At the top of a stacker's moving mast a leaf chain runs half round a sheave, and this part is the sheave's fixed axle. The sheave's bearing has a 30 mm bore and a race 40.8 wide; it sits between two steel lugs, each 12 thick with a 30.4 hole, whose inner faces are 41 apart. Both runs of chain pull down with 7.4 kN, so the pin holds 14.9 kN. It must go in from the inboard side, stay put under vibration and come out again when a bearing is changed. The trucks built in a year take 400.

The bearing fixes the diameter at 30 mm, and that is ample. Each lug takes 7.4 kN at 26.5 mm from the middle, and the race spreads the load back over its width, so the pin bends with about 121 N·m, or 46 MPa. Plain C45 does it without hardening, since the pin doesn't turn in the bearing.

One end has a head, 40 across and 5 thick, that stops against the inboard lug. The shank is 65 long and ends flush with the outboard lug. There an M8 thread, 16 deep, takes a screw with a large washer that laps over the lug. Unlike a press fit, this comes apart with one key.

A 1 mm chamfer leads the shank through lugs and race. The pin is turned from bar in two set-ups, one for the shank and one for the head, and zinc-plated.

The part in CadQuery (millimetres):

```python
"""Sheave pin."""

import math
import cadquery as cq

PITCH = {3: 0.5, 4: 0.7, 5: 0.8, 6: 1, 8: 1.25, 10: 1.5, 12: 1.75, 16: 2}  # ISO 261 coarse threads
PIN_THREAD = 16


def tan(degrees):
    return math.tan(math.radians(degrees))


SHEAVE_W = 40
SHEAVE_PIN_D = 30
SHEAVE_LUG_T = 12


def spin(profile):
    """Revolves a profile of (radius, z) about z."""
    return cq.Workplane("XZ").polyline(profile).close().revolve(360, (0, 0), (0, 1))


def tapped(d, depth, top):
    """A blind thread down from z = top, with its core hole and the drill's point."""
    core, end = round(d - PITCH[d], 1) / 2, depth + 3 * PITCH[d]
    return spin([
        (0, top),
        (d / 2, top),
        (d / 2, top - depth),
        (core, top - depth),
        (core, top - end),
        (0, top - end - core * tan(31)),
    ])


SHEAVE_SPAN = SHEAVE_W / 2 + 0.5 + SHEAVE_LUG_T
SHEAVE_PIN = [
    (0, -SHEAVE_SPAN - 5),
    (19, -SHEAVE_SPAN - 5),
    (20, -SHEAVE_SPAN - 4),
    (20, -SHEAVE_SPAN),
    (SHEAVE_PIN_D / 2, -SHEAVE_SPAN),
    (SHEAVE_PIN_D / 2, SHEAVE_SPAN - 1),
    (SHEAVE_PIN_D / 2 - 1, SHEAVE_SPAN),
    (0, SHEAVE_SPAN),
]

result = spin(SHEAVE_PIN).cut(tapped(8, PIN_THREAD, SHEAVE_SPAN))
```
